The front of a driverless indoor vehicle needs a cover that closes the end of its base and carries two depth cameras; 60 are needed a year, and trolleys will knock them. Measured from the floor, the vehicle's middle and its front face, a steel flange from 170 to 190 mm high lies 3 mm behind the front, with M4 threads 184 mm up and 140 mm to each side, and the neighbouring covers end 165.5 mm to each side. The cameras (25 wide, 90 tall, 72 g) look forward 112 mm up and 22 mm to each side, with M3 threads 41 mm above and below their centres; a scanner looks over the top at 197 mm; two castors with 125 mm wheels sweep a 106 mm radius at axle height, round axes 110 mm behind the front and 185 mm to each side, and their rockers tilt them up by as much as 4.7° about a shaft 245 mm behind the front and 105 mm up; and door strips are 20 mm high.

Sixty a year don't pay for a mould, so the cover is printed in PA12 powder, which makes the box, recess and openings in one go.

A flat belt, 330 mm wide and 3 mm thick, lies on the flange and leaves 0.5 mm to each neighbour. Its top is at 190 mm, 7 mm under the scanner's beam. Below it hangs a box with 3 mm walls and a 26 mm deep skirt that stiffens the face against knocks. The box narrows to about 210 mm near its foot and so stays at least 4 mm clear of the castors, on a level floor and with a rocker fully up. The foot is 50 mm up, well over the door strips.

The cameras are screwed behind a 4 mm deep recess, each at an 18 × 70 mm window. Their faces lie 7 mm behind the front, so a trolley meets the cover first. The recess floor is only 3 mm thick, which keeps the window's edges out of the view. Six upright slots flank the cameras.

CAD program (build123d, mm):

```python
"""Nose cover. x runs across from the vehicle's middle, y up from the floor, z forward from the front face."""

from build123d import *

COVER_WALL = 3
SKIRT_Z, BELT_Z = 50, (165, 190)
CHASSIS_Z = 170
COVER_SCREW_Z = 184
CLEAR = {2: 2.4, 2.5: 2.9, 3: 3.4, 4: 4.5, 5: 5.5, 6: 6.6, 8: 9, 10: 11}
CUT = Mode.SUBTRACT


def outline(points, plane=Plane.XY):
    """A sketch through (x, y) or (x, y, corner radius)."""
    with BuildSketch(plane) as sketch:
        Polygon(*[p[:2] for p in points], align=None)
        for x, y, radius in (p for p in points if len(p) == 3):
            fillet(sketch.vertices().sort_by_distance((x, y, 0))[0], radius)
    return sketch.sketch


def mirrored(half):
    return half + [(-p[0], *p[1:]) for p in reversed(half)]


def slab(length, width, z0, z1, radius=0, at=((0, 0),), mode=Mode.ADD, plane=Plane.XY):
    with BuildSketch(plane.offset(z0)) as sketch:
        with Locations(*at):
            RectangleRounded(length, width, radius) if radius else Rectangle(length, width)
    extrude(sketch.sketch, z1 - z0, mode=mode)


def discs(d, z0, z1, at=((0, 0),), mode=Mode.ADD, plane=Plane.XY):
    with BuildSketch(plane.offset(z0)) as sketch:
        with Locations(*at):
            Circle(d / 2)
    extrude(sketch.sketch, z1 - z0, mode=mode)


def shifted(spots, at):
    return [(x + at[0], y + at[1]) for x, y in spots]


NOSE_W = 330
NOSE_SCREWS = [(-140, COVER_SCREW_Z), (140, COVER_SCREW_Z)]
NOSE_SPOTS = [(-22, 112), (22, 112)]
CAMERA_SCREWS = [(0, -41), (0, 41)]


def nose_body(wall=0):
    """Narrows downward, between the castors."""
    top = CHASSIS_Z - 1 - wall
    half = [(NOSE_W / 2 - wall, top), (NOSE_W / 2 - wall, 158 + wall), (118 - wall, 158 + wall, 35 + wall), (104 - wall, SKIRT_Z + wall, 18 - wall)]
    with BuildPart() as body:
        extrude(outline(mirrored(half), Plane.XY.offset(-wall)), -26)
    return body.part


def nose(openings):
    with BuildPart() as part:
        add(nose_body())
        add(nose_body(COVER_WALL), mode=CUT)
        slab(NOSE_W, BELT_Z[1] - BELT_Z[0], -COVER_WALL, 0, at=[(0, sum(BELT_Z) / 2)])
        slab(176, 104, -7, 0, 13, [(0, 112)])
        slab(170, 98, -4, 0, 10, [(0, 112)], CUT)
        slab(4, 60, -7, 0, 1.5, [(side * x, 112) for side in (1, -1) for x in (56, 64, 72)], CUT)
        discs(CLEAR[4], -COVER_WALL, 0, NOSE_SCREWS, CUT)
        openings()
    return part.part


def camera_windows():
    slab(18, 70, -7, 0, 6, NOSE_SPOTS, CUT)
    discs(CLEAR[3], -7, 0, [spot for at in NOSE_SPOTS for spot in shifted(CAMERA_SCREWS, at)], CUT)

result = nose(camera_windows)
```
